- Small gear on a servo motor's shaft; it turns the waist of a robot arm. Distances run along the shaft from the motor's face.
- Shaft: 22 mm across, seat from 6 to 55 mm, with a 6 mm wide key and an M6 thread in its end.
- Mating gear: module 2, 20°, 104 teeth, 130 mm from the shaft's axis. Its teeth lie from 93 to 111 mm.
- A lip seal for a 60 mm track sits from 24 to 32 mm. Grease fills the room beyond it. The part goes in through this seal, already on the motor.
- Room: a 72 mm bore, ending at 117 mm.
- Load: 15 N m either way, up to 3,000 rpm.
- Our shop hobs teeth but doesn't grind them.
- 400 a year.

The 130 mm centre distance leaves 26 teeth. Their tip diameter is 56 mm, so they pass the 60 mm seal. The tooth force is 15 N m / 26 mm = 577 N, and over 18 mm of contact the root stress is about 577 / (18 x 2 x 0.35) = 46 MPa. The flank pressure, which decides for soft teeth, is about 190 x 2.5 x sqrt(577 / (18 x 52) x 5 / 4) = 417 MPa.

Both are low enough for 42CrMo4 bar bought at 30 HRC, whose flanks bear about 700 MPa. It is turned, broached and hobbed with no quench afterwards, so the teeth stay true without grinding. Only the seal track is induction hardened, then ground in one holding with the bore.

The teeth are 20 mm wide and overlap the mating gear by 1 mm at each end. Between them and the hub a 42 mm neck, 28 mm long, gives the hob its run-out. The 22 mm bore is 50 mm deep, 1 mm more than the shaft's seat, so a washer clamps the hub and not the shaft's end. A recess 30 mm across, from the toothed end, takes washer and screw.

The keyway runs through the whole bore, for the broach, and leaves 0.3 mm over the key. Left open, it would let grease creep from the recess past the lip seal to the motor. So its end is filled with oil-resistant silicone sealant as the washer goes on. The washer and the screw's head are set in the same sealant, since grease could also reach the keyway through the washer's hole.

CAD program (FreeCAD, mm):

```python
"""Pinion. z = 0 is the hub's end on the shaft's shoulder, 6 mm from the motor's face, and z runs away from the motor."""

import math
import FreeCAD as App
import Part
from FreeCAD import Vector


def polar(radius, angle, x=0, y=0):
    return Vector(x + radius * math.cos(math.radians(angle)), y + radius * math.sin(math.radians(angle)), 0)


J1_MOTOR_SHAFT, J1_MOTOR_KEY = 22, 6
KEYWAY_DEPTH = {5: 2.3, 6: 2.8}
SHAFT_SHOULDER = 6
J1_INPUT_DROP = 54
PINION_SEAL = (60, 80, 8)
WAIST_SEAT = 200
MODULE = 2
PINION_TEETH = 26
BACKLASH = 0.08
J1_MOTOR_Z = 365
CENTRE_GEAR_Z = WAIST_SEAT + J1_INPUT_DROP
PINION_TIP = MODULE * (PINION_TEETH + 2) / 2
PINION_LENGTH, PINION_FACE, PINION_HUB = J1_MOTOR_Z - SHAFT_SHOULDER - CENTRE_GEAR_Z + 1, 20, 50
PINION = ((J1_MOTOR_SHAFT / 2, 0, 0.5), (PINION_SEAL[0] / 2, 0, 0.5), (PINION_SEAL[0] / 2, 52), (PINION_TIP, 58), (21, 58), (21, PINION_LENGTH - PINION_FACE),
          (PINION_TIP, PINION_LENGTH - PINION_FACE), (PINION_TIP, PINION_LENGTH, 1), (15, PINION_LENGTH, 0.5), (15, PINION_HUB), (J1_MOTOR_SHAFT / 2, PINION_HUB))


def bevelled(points):
    """The corners of a turned profile, in which a third number chamfers that corner."""
    result = []
    for before, (r, z, *size), after in zip(points[-1:] + points[:-1], points, points[1:] + points[:1]):
        for u, v, *_ in (before, after) if size else ():
            share = size[0] / math.hypot(u - r, v - z)
            result.append((r + (u - r) * share, z + (v - z) * share))
        if not size:
            result.append((r, z))
    return result


def spin(profile):
    """Revolves a profile of radii and heights about the z axis."""
    points = [Vector(r, 0, z) for r, z in profile]
    face = Part.Face(Part.makePolygon(points + points[:1]))
    return face.revolve(Vector(0, 0, 0), Vector(0, 0, 1), 360)


def keyway(shaft, key, start, end):
    return Part.makeBox(shaft / 2 + KEYWAY_DEPTH[key], key, end - start, Vector(0, -key / 2, start))


def tooth_gaps(teeth, start, end):
    """The gaps between involute teeth of 20 degrees, one of them on +x."""
    pitch, pressure = MODULE * teeth / 2, math.radians(20)
    base, root, tip = pitch * math.cos(pressure), pitch - 1.25 * MODULE, pitch + MODULE + 0.3

    def flank(radius, side):
        roll = math.acos(min(base / radius, 1))
        half = math.pi / (2 * teeth) + BACKLASH / (2 * pitch) - (math.tan(pressure) - pressure) + math.tan(roll) - roll
        return polar(radius, side * math.degrees(half))

    foot = max(base, root + 0.2)
    gap = Part.Wire([edge.toShape() for edge in (
        Part.LineSegment(flank(root, 1), flank(foot, 1)),
        Part.Arc(flank(foot, 1), flank(pitch, 1), flank(tip, 1)),
        Part.LineSegment(flank(tip, 1), flank(tip, -1)),
        Part.Arc(flank(tip, -1), flank(pitch, -1), flank(foot, -1)),
        Part.LineSegment(flank(foot, -1), flank(root, -1)),
        Part.LineSegment(flank(root, -1), flank(root, 1)),
    )])
    cutter = Part.Face(gap).extrude(Vector(0, 0, end - start)).translated(Vector(0, 0, start))
    return [cutter.rotated(Vector(0, 0, 0), Vector(0, 0, 1), 360 * (k + 0.5) / teeth) for k in range(teeth)]


pinion = spin(bevelled(PINION))
pinion = pinion.cut(keyway(J1_MOTOR_SHAFT, J1_MOTOR_KEY, 0, PINION_HUB))  # its end is filled with sealant as the washer goes on
pinion = pinion.cut(tooth_gaps(PINION_TEETH, PINION_LENGTH - PINION_FACE - 1, PINION_LENGTH + 1))

result = pinion.removeSplitter()
Part.show(result)
```
